Each floor stand of a small conveyor has two legs joined by two of these, which keep it from racking when someone pushes the belt sideways. The legs are lengths of slotted aluminium extrusion, 38 by 66 mm with a solid core, and their inner faces are 257 mm apart. On each of those faces sits a 5 mm joining plate, through which two M6 countersunk screws, 20 mm long, enter the bar's end; they lie side by side, 8.5 mm either side of the middle. A push at the belt's end puts up to 130 N on one stand at 914 mm height, and about 28 N m on each joint, either way. Two stands to a conveyor make 8,000 bars a year. The place is dry and indoors.

The bar needs a solid middle for end threads and enough depth to resist racking. The legs' own 38 x 66 extrusion has both, so I cut the bars from it and save a second die. The length is 257 less two plates, 247 mm.

It lies with its 66 mm side flat, which puts both screws in the core. Counting only that core, 24 mm high and 29 wide, 28 N m gives 28,000 / 2,784 = 10 MPa.

The joint depends on the end faces staying shut. Two M6 screws at 7 N m clamp with about 11.7 kN. Counting only the core again, its face begins to part at 11.7 kN x 24 mm / 6 = 47 N m, against the 28 it must bear. With 19 mm from screws to the bar's edge, the joint would tip right over only at some 220 N m. The threads are 17 mm deep, so the screws engage about 15 mm of soft aluminium. After sawing and tapping the bar is anodised.

The part in CadQuery (millimetres):

```python
"""Crossbar."""

import cadquery as cq

SIDES = (-1, 1)
PITCH = {3: 0.5, 4: 0.7, 5: 0.8, 6: 1, 8: 1.25}
DIE_R = 0.5  # corners of extrusions
SLOT_LIP = 2.5
SLOT_W = 14
SLOT_DEPTH = 9
LEG_X = 147.5
LEG_T = 38
LEG_W = 66
LEG_CORE, LEG_WAIST_YS, LEG_SLOT_Y, LEG_MOUTH = 24, (9, 15), 24, 8.4
LEG_WEB, LEG_WEB_YS, LEG_NUT_ROOM = 12, (14.5, 23), 4.5  # between the slots of the wide faces; behind their lips
EDGE_SLOT_DEPTHS, EDGE_SLOT_FLOOR = (5, SLOT_DEPTH), 6.8
CROSSBAR_SCREW_Y = 8.5
CROSSBAR_THREAD = 17
END_PLATE_T = 5
CROSSBAR_L = 2 * (LEG_X - END_PLATE_T) - LEG_T


def both_sides(half):
    """The points of an outline that is symmetric about x = 0."""
    return half + [(-x, y) for x, y in reversed(half)]


def tapped(at, d, depth):
    """The cutter of a blind tapped hole down from a place, drilled three pitches deeper."""
    pilot, drilled = d - PITCH[d], depth + 3 * PITCH[d]
    profile = [(0, 0), (d / 2, 0), (d / 2, -depth), (pilot / 2, -depth), (pilot / 2, -drilled), (0, -drilled - 0.3 * pilot)]
    return cq.Workplane("XZ", origin=at).polyline(profile).close().revolve(360, (0, 0), (0, 1))


def leg_section():
    """Legs and crossbars: two T-slots in each wide face, one in each edge, and a solid waist."""
    x, y, mouth, room = LEG_T / 2, LEG_W / 2, LEG_MOUTH / 2, SLOT_W / 2
    lip, web, near, far = x - SLOT_LIP, LEG_WEB / 2, LEG_SLOT_Y - room, LEG_SLOT_Y + room
    nut = lip - LEG_NUT_ROOM
    face_slot = [(x, LEG_SLOT_Y - mouth), (lip, LEG_SLOT_Y - mouth), (lip, near), (nut, near), (nut - near + LEG_WEB_YS[0], LEG_WEB_YS[0]), (web, LEG_WEB_YS[0]),
                 (web, LEG_WEB_YS[1]), (nut - DIE_R, far), (lip, far), (lip, LEG_SLOT_Y + mouth), (x, LEG_SLOT_Y + mouth)]
    edge_slot = [(mouth, y), (mouth, y - SLOT_LIP), (room, y - SLOT_LIP), (room, y - EDGE_SLOT_DEPTHS[0]), (EDGE_SLOT_FLOOR / 2, y - EDGE_SLOT_DEPTHS[1])]
    quarter = [(LEG_CORE / 2, LEG_WAIST_YS[0]), (x, LEG_WAIST_YS[1]), *face_slot, (x, y), *edge_slot]
    return both_sides([(px, -py) for px, py in reversed(quarter)] + quarter)


def outer_corner(edge):
    """Whether an edge is one of the four outermost corners of the section."""
    c = edge.Center()
    return abs(c.x) > LEG_T / 2 - 0.01 and abs(c.y) > LEG_W / 2 - 0.01


piece = (
    cq.Workplane("XY", origin=(0, 0, -CROSSBAR_L / 2))
    .polyline(leg_section())
    .close()
    .extrude(CROSSBAR_L)
)
piece = piece.edges("|Z").filter(lambda e: not outer_corner(e)).fillet(DIE_R)
piece = piece.edges("|Z").filter(outer_corner).fillet(1.5)

for t in SIDES:
    hole = tapped((0, t * CROSSBAR_SCREW_Y, CROSSBAR_L / 2), 6, CROSSBAR_THREAD)
    piece = piece.cut(hole).cut(hole.mirror("XY"))

result = piece
```
